- Hangs a 190 g scanning lidar under a horizontal steel plate, so that its head looks out through the plate.
- Datum: the plate's underside and the axis of its 46 mm hole.
- Plate: two M4 threads, 46 mm left and right of the axis.
- Lidar: body 56 mm square and 40 mm tall, with a 44 mm head above. Four M3 threads in its base lie on a 40 mm circle, at 45° to the body's sides.
- The lidar's base must sit 41 mm below the plate.
- Its lead leaves forward.
- A computer's top lies 55 mm below the plate.
- Indoors, on a vehicle that brakes at 1.64 m/s². 150 a year.

Braking puts only 0.19 × 1.64 = 0.3 N on this piece, so position and access decide it. I bend a hat section from 2 mm aluminium 5052, which takes a 2 mm inside radius without cracking. Laser cutting and four bends need no special tool at this volume.

The floor's upper face lies 41 mm under the ears' upper face, which sets the lidar's height directly. The inside is 62 mm wide, so the 56 mm body has 3 mm a side and clears the bend radii. Front and rear stay open for the lead.

The ears carry 4.5 mm holes at ±46 mm, 11 mm from the bends, so the screw heads sit flat. Four 3.4 mm holes in the floor take the lidar's screws from below. With their 3 mm heads the assembly reaches 46 mm under the plate, 9 mm clear of the computer.

CAD program (FreeCAD, mm):

```python
"""Lidar bracket. The origin lies on the axis of the plate's hole, at the underside of the bracket's floor, 43 mm below the plate; x points forward and z up."""

import math
import FreeCAD as App
import Part
from FreeCAD import Vector

LIDAR_BODY, LIDAR_DROP, LIDAR_EAR, LIDAR_SCREW = 56, 41, 46, 20
THIN_T = 2
CLEAR = {3: 3.4, 4: 4.5, 5: 5.5, 6: 6.6, 8: 9, 12: 13}


def polar(r, angle):
    return r * math.cos(math.radians(angle)), r * math.sin(math.radians(angle))


def circle_of(count, pcd, first=0):
    return [polar(pcd / 2, first + 360 * k / count) for k in range(count)]


def rods(d, z0, z1, spots):
    return [Part.makeCylinder(d / 2, z1 - z0, Vector(x, y, z0)) for x, y in spots]


def fillet_bends(shape, corners, radius):
    """Round the edges along x that pass through the given (y, z) corners."""
    spots = [Vector(0, y, z) for y, z in corners]
    edges = [e for e in shape.Edges if any(e.CenterOfMass.distanceToPoint(p) < 0.01 for p in spots)]
    return shape.makeFillet(radius, edges)


side, ear, top = LIDAR_BODY / 2 + 5, LIDAR_EAR + 8, LIDAR_DROP
width = 2 * (LIDAR_BODY / 2 - 2)

# The section of a bent sheet: it lies left of the line, and every bend has that inside radius.
line = [(-ear, top), (-side, top), (-side, 0), (side, 0), (side, top), (ear, top)]
inner, upper = side - THIN_T, top + THIN_T
other = [(-ear, upper), (-inner, upper), (-inner, THIN_T), (inner, THIN_T), (inner, upper), (ear, upper)]

points = [Vector(-width / 2, y, z) for y, z in line + other[::-1]]
section = Part.Face(Part.makePolygon(points + points[:1]))
part = section.extrude(Vector(width, 0, 0))
part = fillet_bends(part, [line[1], other[2], other[3], line[4]], THIN_T)
part = fillet_bends(part, [other[1], line[2], line[3], other[4]], 2 * THIN_T)

holes = rods(CLEAR[4], top, top + THIN_T, [(0, LIDAR_EAR), (0, -LIDAR_EAR)])
holes += rods(CLEAR[3], 0, THIN_T, circle_of(4, 2 * LIDAR_SCREW, 45))

result = part.cut(holes)
Part.show(result)
```
